Our underwater vehicle is light at the front, and needs 1.8 to 1.9 kg of ballast as far forward as it will go. The place is a dry pocket inside the plastic nose cone. Measured from the pocket's floor, it is 68 mm across at 0, widens evenly to 98 mm at 55 mm, and stays at 98 mm for another 130 mm. The floor has three M5 threads, 13 mm deep, on a 44 mm circle at 120°. An instrument cable with its plug comes through the middle of the floor, so keep 20 mm free along the axis. Hoisting can jerk the vehicle at three times its weight, about 55 N on this part. The air inside may be damp and salty. 30 a year.

Ballast far forward in a tapering pocket should be dense and follow the taper. Brass gives 220 cm³ × 8.5 g/cm³ = 1.87 kg in a length of 49 mm. Steel would be longer and would rust in damp salt air.

The part is turned from bar. It starts at 67 mm across on the floor and widens to 88 mm at 39 mm, which leaves 0.5 to 0.6 mm a side to the pocket. From there it is cylindrical, with a chamfered end. The 24 mm bore passes the cable, and both its edges are chamfered to spare the insulation.

Three 5.5 mm holes run the full length on the 44 mm circle. M5 × 60 screws reach 11 mm into the cone's threads, and in a jerk across the axis each takes about 18 N in shear.

The model, in CadQuery:

```python
"""Nose weight."""

import cadquery as cq

CLEAR = {2: 2.4, 2.5: 2.9, 3: 3.4, 4: 4.5, 5: 5.5}

NOSE_WEIGHT_L = 49
NOSE_WEIGHT_BORE = 12
NOSE_SCREW_R = 22

NOSE_WEIGHT = [
    (33.5, 0),
    (44, 39),
    (44, NOSE_WEIGHT_L - 1),
    (43, NOSE_WEIGHT_L),
    (NOSE_WEIGHT_BORE + 1, NOSE_WEIGHT_L),
    (NOSE_WEIGHT_BORE, NOSE_WEIGHT_L - 1),
    (NOSE_WEIGHT_BORE, 1),
    (NOSE_WEIGHT_BORE + 1, 0),
]  # (radius, along)

NOSE_WEIGHT_HOLES = (
    cq.Workplane("XZ", origin=(0, NOSE_WEIGHT_L + 1, 0))
    .polarArray(NOSE_SCREW_R, 90, 360, 3)
    .circle(CLEAR[5] / 2)
    .extrude(NOSE_WEIGHT_L + 2)
)

result = (
    cq.Workplane("XY")
    .polyline(NOSE_WEIGHT)
    .close()
    .revolve(360, (0, 0, 0), (0, 1, 0))
    .cut(NOSE_WEIGHT_HOLES)
)
```
